Four horizontal members stiffen the plywood box of a small robot, one along the bottom and one along the top of each side wall. All four should be the same piece. Each fits between two upright posts, 16 mm square and 190 mm apart, and lies flat against a 9 mm wall.

Measured from the middle of the rail, screws arrive as follows:

- from the wall, at −54 and +54 mm;
- in the bottom pair, up through a 12 mm deck, at −40 and +40 mm;
- in the top pair, down through a 9 mm lid, at −40 and +68 mm.

All are 3.5 mm wood screws, 20 mm long, except those in the deck, which are 25 mm. The joints carry the box and its head, a few kilograms at most, and the lid is removed for service. Dry rooms only. Eight a year.

The rail gives screws something to bite on where thin sheets meet edge to edge. Pine does that at very little cost, and a square stick only has to be sawn to length and drilled.

A 16 mm section lies flush with the posts. It also holds the screws whole: the longest reach is 25 − 12 = 13 mm, which leaves 3 mm of wood in front of the tip. The length is 190 mm.

Pilot holes of 2.4 mm go right through, so either face can be up. There are four in the vertical direction, at ±40 and ±68 mm, though no rail uses all of them. The set is symmetrical, so one piece serves all four places and can be turned end for end. The two cross pilots at ±54 mm lie 14 mm from the nearest vertical ones, and screws from the wall miss those from the deck or lid.

The model, in FreeCAD:

```python
"""Rail."""

import FreeCAD as App
import Part
from FreeCAD import Vector

WOOD_PILOT = 2.4
PANEL_T = 6
CLEAT = 16
BOX_FRONT = -146
BOX_BACK = 94
SET_BACK = 3
IN_FRONT, IN_BACK = BOX_FRONT + SET_BACK + PANEL_T, BOX_BACK - SET_BACK - PANEL_T
RAIL_L = IN_BACK - IN_FRONT - 2 * CLEAT
RAIL_SIDE_PILOTS, RAIL_FACE_PILOTS = (-54, 54), (-68, -40, 40, 68)
length = RAIL_L
down = RAIL_FACE_PILOTS
across = RAIL_SIDE_PILOTS

wood = Part.makeBox(length, CLEAT, CLEAT, Vector(-length / 2, -CLEAT / 2, -CLEAT / 2))
holes = [
    Part.makeCylinder(WOOD_PILOT / 2, 2 * CLEAT, Vector(x, 0, -CLEAT), Vector(0, 0, 1))
    for x in down
] + [
    Part.makeCylinder(WOOD_PILOT / 2, 2 * CLEAT, Vector(x, -CLEAT, 0), Vector(0, 1, 0))
    for x in across
]
wood = wood.cut(holes)

result = wood
Part.show(result)
```
